- A cover that rides up and down with a robot's torso and wraps the right front corner of the fixed column behind it.
- Datum: the column's middle plane and front face; x to the robot's left, y back.
- It is carried by a 10 mm aluminium fin that moves with the torso. The fin's outer face is at x -38, and it runs from well ahead of the column to inside it. The fin's lower edge is the height datum.
- Column: side at x -116, front corner radius 18 mm, 125 mm deep.
- On the column's side are a 1.5 mm plate and screw heads, which together stand 3.7 mm proud. The cover passes them on a 500 mm stroke.
- It comes off sideways.
- Load: a touch by hand.
- 50 robots a year, one each.

It can be held only at the fin, and must reach from there round the corner without touching anything. One strip of 5052 sheet with two bends does that. I use 3 mm, because the long side hangs free, and powder-coat it.

A flange 28 mm long lies on the fin and takes two M4 screws, 11 and 47 mm above the fin's lower edge. A tight bend of 5 mm inside radius turns the strip outwards, 8 mm in front of the column; much under 4.5 mm, 1.5 times the thickness, this sheet can crack. A wide bend of 20 mm follows the column's corner. The side then runs back to y 115, almost the column's full depth.

The gap to the column's side is 6 mm. The plate and screw heads take 3.7 mm of it, so 2.3 mm is left for play as it passes.

That play sets the thickness, because the side must take a touch by hand. In 2 mm sheet the section has only 105 x 2³ / 12 = 70 mm⁴, and 10 N on the rear edge bends the side in by about 2.3 mm at the screw heads, so it can rub on them. In 3 mm it has 105 x 3³ / 12 = 236 mm⁴; the same push bends it 0.7 mm, and 1.6 mm of play is left.

The strip is 105 mm high, which gives the free side some stiffness, and its lower 50 mm hangs below the fin.

The part in CadQuery (millimetres):

```python
"""Right shroud. The column's front face lies at y = 40, the fin's lower edge at z = 995."""

import cadquery as cq

CLEARANCE = {2: 2.4, 2.5: 2.9, 3: 3.4, 4: 4.5, 5: 5.5, 6: 6.6, 8: 9}  # ISO 273, medium

SKIN = 3
COLUMN_W = 232
FIN_X = 28
FIN_T = 10
SHROUD_Z, SHROUD_Y = (945, 1050), (29, 155)
SHROUD_SCREW_Z = 1006, 1042
SHROUD = [(FIN_X + FIN_T + SKIN, SHROUD_Y[0] - 28, 0), (FIN_X + FIN_T + SKIN, SHROUD_Y[0], 5), (COLUMN_W / 2 + 9, SHROUD_Y[0], 20), (COLUMN_W / 2 + 9, SHROUD_Y[1], 0)]  # its outer face, with the bends' radii


def make_left_shroud():
    """It reaches from the fin round the column's side."""
    (x0, y0, _), (_, y1, tight), (x1, _, wide), (_, y2, _) = SHROUD
    shroud = (
        cq.Workplane("XY", origin=(0, 0, SHROUD_Z[0]))
        .moveTo(x0 - SKIN, y0)
        .lineTo(x0, y0)
        .lineTo(x0, y1 - tight)
        .tangentArcPoint((x0 + tight, y1), relative=False)
        .lineTo(x1 - SKIN - wide, y1)
        .tangentArcPoint((x1, y1 + SKIN + wide), relative=False)
        .lineTo(x1, y2)
        .lineTo(x1 - SKIN, y2)
        .lineTo(x1 - SKIN, y1 + SKIN + wide)
        .tangentArcPoint((x1 - SKIN - wide, y1 + SKIN), relative=False)
        .lineTo(x0 + tight, y1 + SKIN)
        .tangentArcPoint((x0 - SKIN, y1 - tight), relative=False)
        .close()
        .extrude(SHROUD_Z[1] - SHROUD_Z[0])
    )
    screws = (
        cq.Workplane("YZ", origin=(x0, 0, 0))
        .pushPoints([(SHROUD_Y[0] - 15, z) for z in SHROUD_SCREW_Z])
        .circle(CLEARANCE[4] / 2)
        .extrude(-SKIN)
    )
    return shroud.cut(screws)


result = make_left_shroud().mirror("YZ")
```
